- Link between the hinge and fuse holder of a 12 kV cutout. Once the fuse melts it folds 30° and the holder drops.
- Datum: hinge axis; x along the link, z away from the insulator. Closed, x rises 25°.
- Hinge: 12 mm open hooks in cheeks 62 mm apart, under 76 mm outside. Keeper arcs, 14.5 mm radius and 55 mm apart, must hold the link unless it hangs open.
- Holder: 22 mm knuckle on an 8 mm pin at x 54.
- Release lever: 21.5 mm wide, on a 5 mm pin at x 15, z 3.
- The fuse's bare 7 mm copper tail passes through the lever and is clamped here by spanner. Its 200 A leaves through two sprung fingers below, 19 mm either side of the middle, 95 N each.
- Open, two rubber stops 15 mm from the axis take 21 Nm (estimated): 1.4 kN.
- Outdoors, 20,000 a year.

The current enters at the tail clamp and leaves at the contact fingers, so the link is brass. Trunnions, cheeks and cams in one piece call for a casting. The die parts through the trunnions, with 1.5° of draft.

The trunnions are 11.3 mm across, to drop freely into 12 mm hooks, and 76 mm long, so they reach right across the horns. Half discs of 14 mm radius run inside the keepers. They are only halves, so when the holder hangs they have turned away and it lifts out.

Two cheeks 23 mm apart take the lever and the knuckle. A bridge between them stops the fold at both ends.

The tail bends round an anvil of 8 mm radius, which takes part of its pull off the clamp. It ends under an M6 screw, in a cup that fits a 22 mm washer; a lip behind keeps the strands in. The cup is parallel to the cams, so both are milled in one set-up. Shoulders on the hub meet the rubber stops.

CAD program (build123d, mm):

```python
"""Toggle."""

from math import cos, radians, sin, tan
from build123d import *

DRAFT = 1.5
TRUNNION_D = 11.3
TRUNNION_L = 76
KEEPER_GAP = 55
SWING = 170  # the open holder passes plumb at 150 and then meets the buffers
BUFFER_D = 15
BUFFER_ARM, BUFFER_DROP, BUFFER_LEAN = 15, 3.5, 33
CONTACT_AT = Vector(7, -9.5)
TOGGLE_L, TOGGLE_H, TOGGLE_W, TOGGLE_GAP, NOSE_W, TOGGLE_RISE = 54, 17, 30, 23, 32, 25
HUB_W, HUB_R, HUB_FRONT, CHEEK_START, DISC_R = 61, 7, 8.5, 17, 14
PIVOT_D = 8
FLIPPER_PIN_D = 5
BRIDGE_ANGLES = (148, 172)
BRIDGE_RS = (8.3, 16)
PARTING_LAND, PARTING_LEAN = 1.5, 5  # the die shuts on a land and a slope at each side of anvil and bridge
FLIPPER_AT = Vector(15, 0, 3)
FLIPPER_L = 23.5
FLIPPER_EAR = 5.6
FLIPPER_RISE = 38
FLIP = 75
ANVIL_X, ANVIL_R, ANVIL_NOSE = 14, 8, 1.5  # the flipper rests on its nose, and the tail runs round it into the clamp
TAIL_D = 7
TAIL_SCREW_D = 6
TAIL_SEAT = Vector(-2, 0, -6)
TAIL_WASHER_D = 22
TAIL_CUP_D, TAIL_CUP_RUN, TAIL_LIP = 22.5, 4, 3.5  # the cup opens toward the anvil
ANVIL_Z = FLIPPER_AT.Z - FLIPPER_EAR - ANVIL_NOSE
AT_SEAT = Rot(0, TOGGLE_RISE, 0) * Pos(TAIL_SEAT)  # in the toggle, on the tail's seat
FRONT = Rot(90, 0, 0)


def polar(length, angle):
    return Vector(length * cos(radians(angle)), length * sin(radians(angle)))


def rounded(*corners):
    """Polygon through corners (x, y, radius)."""
    with BuildSketch() as outline:
        Polygon([c[:2] for c in corners])
        for x, y, radius in corners:
            if radius:
                fillet(outline.vertices().sort_by_distance((x, y, 0))[0], radius)
    return outline.sketch


def mirrored(*corners):
    """The same from its right half."""
    return rounded(*corners, *[(-x, y, radius) for x, y, radius in reversed(corners)])


BRIDGE = [Vector(TOGGLE_L, 0) + polar(BRIDGE_RS[r], BRIDGE_ANGLES[a]) for r, a in ((0, 0), (1, 0), (1, 1), (0, 1))]
BRIDGE.insert(2, Vector(TOGGLE_L - BRIDGE_RS[1], BRIDGE[0].Y))  # widest at its parting
CROSS_BARS = [(ANVIL_X, ANVIL_Z, 2 * ANVIL_R), ((BRIDGE[0].X + BRIDGE[2].X) / 2, BRIDGE[0].Y, BRIDGE[0].X - BRIDGE[2].X)]


def side_bar(profile, length, gap=0):
    """A bar of this profile along y, less a gap in its middle, with draft from the parting on all its ends."""
    with BuildPart() as part:
        with BuildSketch():
            Rectangle(3 * TOGGLE_L, length)
            if gap:
                Rectangle(3 * TOGGLE_L, gap, mode=Mode.SUBTRACT)
        extrude(amount=TOGGLE_H, both=True, taper=DRAFT)
        extrude(Plane.XZ * profile, amount=length, both=True, mode=Mode.INTERSECT)
    return part.part


def parting_step(x, z, width):
    """The step from cheek to cheek that takes the toggle's parting to a cross bar"""
    crest = width / 2 + PARTING_LAND
    with BuildPart() as step:
        with BuildSketch(Plane.XZ), Locations((x, 0)):
            add(mirrored((crest + abs(z) * tan(radians(PARTING_LEAN)), 0, 0), (crest, z, 0)))
        extrude(amount=TOGGLE_GAP / 2 + 1, both=True)
    return step.part


def toggle_shoulder(stock):
    """Above, the face that meets a buffer; below, the cam that presses a contact finger"""
    root, tip = (Vector(arm, BUFFER_DROP).rotate(Axis.Z, 180 + BUFFER_LEAN - SWING - TOGGLE_RISE) for arm in (0, BUFFER_ARM + BUFFER_D / 2))
    heel, toe = ((CONTACT_AT + (x, -stock)).rotate(Axis.Z, -TOGGLE_RISE) for x in (2 * stock - 2.5, 2.5 - stock / 2))
    with BuildSketch() as shoulder:
        Circle(HUB_R)
        Polygon(root, polar(HUB_R - 0.5, 225), heel, toe, (tip.X, -2.5), (tip.X + 0.5, 0), tip)
    return shoulder.sketch


def toggle_casting(stock=0):
    top, crest = TOGGLE_H / 2, TOGGLE_H / 2 * tan(radians(DRAFT))
    with BuildSketch() as trunnion:
        Circle(TRUNNION_D / 2)
    with BuildSketch() as nose, Locations((TOGGLE_L, 0)):
        Circle((TOGGLE_H - 1) / 2)
    with BuildSketch() as half_disc:  # runs inside the hinge's keeper
        Circle(DISC_R)
        split(bisect_by=Plane.XZ.offset(-0.5))
        fillet(half_disc.vertices().group_by(Axis.Y)[-1], 0.5)
    with BuildSketch() as cheek:
        Polygon((TOGGLE_L, -top), (TOGGLE_L, top), (CHEEK_START, top), (CHEEK_START - crest, 0), (CHEEK_START, -top))
        with Locations((TOGGLE_L, 0)):
            Circle(top)
    with BuildSketch() as anvil:
        Circle(ANVIL_R)
        split(bisect_by=Plane.XZ)
        with Locations((ANVIL_R - ANVIL_NOSE, 0)):
            Circle(ANVIL_NOSE)
        foot = polar(ANVIL_R, -90 - TOGGLE_RISE)
        Polygon((0, 0), (-ANVIL_X, 0), foot - polar(ANVIL_R, -TOGGLE_RISE), foot)
    with BuildSketch() as hub:
        Circle(top)
        Polygon((0, -top), (HUB_FRONT + 2 * crest, -top), (HUB_FRONT, top), (0, top))
        with Locations(Pos(FLIPPER_AT.X, FLIPPER_AT.Z) * Rot(0, 0, FLIPPER_RISE + FLIP)):  # the freed flipper strikes this face
            Rectangle(2 * FLIPPER_L, 2 * FLIPPER_EAR, mode=Mode.SUBTRACT)
        with Locations((ANVIL_X, ANVIL_Z)):
            add(anvil.sketch)
    with BuildPart() as toggle:
        add(side_bar(hub.sketch, TOGGLE_GAP + 2))
        add(side_bar(toggle_shoulder(stock), HUB_W, TOGGLE_GAP))
        add(side_bar(cheek.sketch, TOGGLE_W, TOGGLE_GAP))
        add(side_bar(half_disc.sketch, HUB_W, KEEPER_GAP))
        add(side_bar(trunnion.sketch, TRUNNION_L))
        add(side_bar(nose.sketch, NOSE_W, TOGGLE_W - 2))
        with BuildSketch(Plane.XZ):
            Polygon(BRIDGE)
        extrude(amount=TOGGLE_GAP / 2 + 1, both=True)
        for x, z, width in CROSS_BARS:  # the cheeks' inner draft runs on to the stepped parting
            with BuildPart():
                add(parting_step(x, z, width))
                with BuildSketch(Plane.YZ):
                    add(mirrored((TOGGLE_GAP / 2, 0, 0), (TOGGLE_GAP / 2 - abs(z) * tan(radians(DRAFT)), z, 0)))
                extrude(amount=TOGGLE_L, both=True, mode=Mode.SUBTRACT)
        for x, half in ((41, 6.5), (25, 2.5)):  # rib and stud on each cheek
            with BuildSketch(), Locations((x, 0)), GridLocations(0, TOGGLE_W - 1, 1, 2):
                RectangleRounded(5, 3.6, 1)
            extrude(amount=half, both=True, taper=DRAFT)
        with BuildPart():  # seat of the fuse's tail, with a lip behind it that keeps the strands under the washer
            with BuildSketch(), Locations((AT_SEAT.position.X + 1, 0)):
                Circle(TAIL_WASHER_D / 2)
            with BuildSketch(), Locations((AT_SEAT.position.X, 0)):
                RectangleRounded(TAIL_CUP_D / 2 + 1, 2 * TAIL_D, 2, align=(Align.MAX, Align.CENTER))
            extrude(amount=TOGGLE_H, both=True, taper=DRAFT)
            split(bisect_by=Plane.XY.offset(top / 2), keep=Keep.BOTTOM)
            split(bisect_by=Plane(AT_SEAT).offset(-TAIL_LIP))
    return toggle.part


with BuildPart() as toggle:
    add(toggle_casting())
    for at, d in (((TOGGLE_L, 0, 0), PIVOT_D), (FLIPPER_AT, FLIPPER_PIN_D)):
        with Locations(Pos(at) * FRONT):
            Hole(d / 2)
    with BuildSketch(Plane(AT_SEAT)), Locations((TAIL_CUP_RUN / 2, 0)):
        SlotCenterToCenter(TAIL_CUP_RUN, TAIL_CUP_D)
    extrude(amount=-TOGGLE_H, mode=Mode.SUBTRACT)
    with Locations(AT_SEAT):
        Hole(TAIL_SCREW_D / 2)

result = toggle.part
```
